The open mouth of a robot wrist joint has to be closed round its turning output, at 180 joints a year. From the housing's end face, which is 100 mm across with a 91 mm bore: the bore has a groove 0.5 mm deep, from 1.7 to 3.2 mm inside; screw heads end 3.5 mm inside; the reducer's fixed body, 73.95 mm across, reaches 0.5 mm out; a 3 mm pin at 42 mm radius ends 0.5 mm inside; and a turning clamp starts 4.5 mm out. The piece must hold a 72 × 80 × 3 lip seal on the output's 72 mm neck, which turns at 210°/s, seal against the end face with an O-ring of 94 × 1.5, and cover the screws beneath.

A ring that snaps in needs a material that yields and springs back. Acetal does, and it turns cleanly from tube.

The spigot, 90.95 mm across and 3 mm long, has a barb that stands 0.4 mm over the bore's radius. Pushing it in squeezes the ring by 0.4 / 45.5 = 0.9 %, and the barb then sits in the housing's groove. The O-ring lies in a groove 1.15 mm deep under the flange, so its 1.5 mm cord is squeezed and keeps the barb drawn up without rattle.

The lip's drag would slowly turn a round ring. A 3.2 mm hole, 2.8 mm deep, takes the pin and stops that. Groove and hole are milled after turning.

The flange is 4 mm thick and matches the housing's outside. It ends 0.5 mm short of the clamp, and this narrow gap keeps coarse dirt from the lip. An 80 mm recess, 3 mm deep, holds the seal. The 75 mm bore clears the reducer's body, and the spigot ends 0.5 mm above the screw heads.

The model, in OpenSCAD:

```openscad
// Small seal ring. z = 0 is the seat of the reducer's flange, 14.5 mm inside the housing's end face, and z points out of the housing.

$fn = 360;
eps = 0.01;

SLIP = 0.05;
LEAD = 0.5;  // lead-in chamfer
SEAL_SPIGOT = 3;
SEAL_BARB = 0.4;
SEAL_BARB_L = 1.2;
// a dowel in the reducer's flange keeps the seal ring from turning: its size, and how far it enters the ring
SEAL_PIN = [3, 12];
SEAL_PIN_IN = 2.5;
LIP_W = 4;
LIP_H = 3;
// O-rings between flat faces
CORD = 1.5;
CORD_GROOVE_W = 2;
CORD_GROOVE_H = 1.15;

od = 100;
seal_t = 4;
// coupling
rim_d = 78;
vee = 3;
// reducer, size 20
flange_d = 90;
pcd = 84;
body_d = 74;
out_z = 19;

// stations along the axis, and the sizes of the housing's mouth
r = od / 2;
mouth = out_z - 0.5 - seal_t;
neck_d = rim_d - 2 * vee;
mouth_r = flange_d / 2 + 0.5;
mouth_cord = flange_d + 4;

spigot = mouth_r - SLIP / 2;
bore = max(neck_d, body_d) / 2 + 0.5;
low = mouth - SEAL_SPIGOT;
top = mouth + seal_t;
recess = neck_d / 2 + LIP_W;

module ring(od, bore, z0, z1) {
    rotate_extrude()
        translate([bore / 2, z0])
            square([(od - bore) / 2, z1 - z0]);
}

// The groove for an O-ring of that bore, from z up.
module cord_groove(bore, z) {
    ring(bore + CORD + CORD_GROOVE_W, bore + CORD - CORD_GROOVE_W, z - eps, z + CORD_GROOVE_H);
}

// It snaps into the housing's mouth, covers the flange screws, and carries the lip seal behind a labyrinth with the clamp.
module seal_profile() {
    barb = [
        [spigot - 0.1, low],
        [mouth_r + SEAL_BARB, low + SEAL_BARB_L - 0.3],
        [mouth_r + SEAL_BARB, low + SEAL_BARB_L],
        [spigot, low + SEAL_BARB_L]
    ];
    polygon(concat(
        [[bore, low]],
        barb,
        [
            [spigot, mouth],
            [r, mouth],
            [r, top - LEAD],
            [r - LEAD, top],
            [recess + LEAD, top],
            [recess, top - LEAD],
            [recess, top - LIP_H],
            [bore, top - LIP_H]
        ]
    ));
}

module seal_holes() {
    translate([pcd / 2, 0, low - eps])
        cylinder(d = SEAL_PIN[0] + 0.2, h = SEAL_PIN_IN + 0.3 + eps);
}

difference() {
    rotate_extrude() seal_profile();
    seal_holes();
    cord_groove(mouth_cord, mouth);
}
```
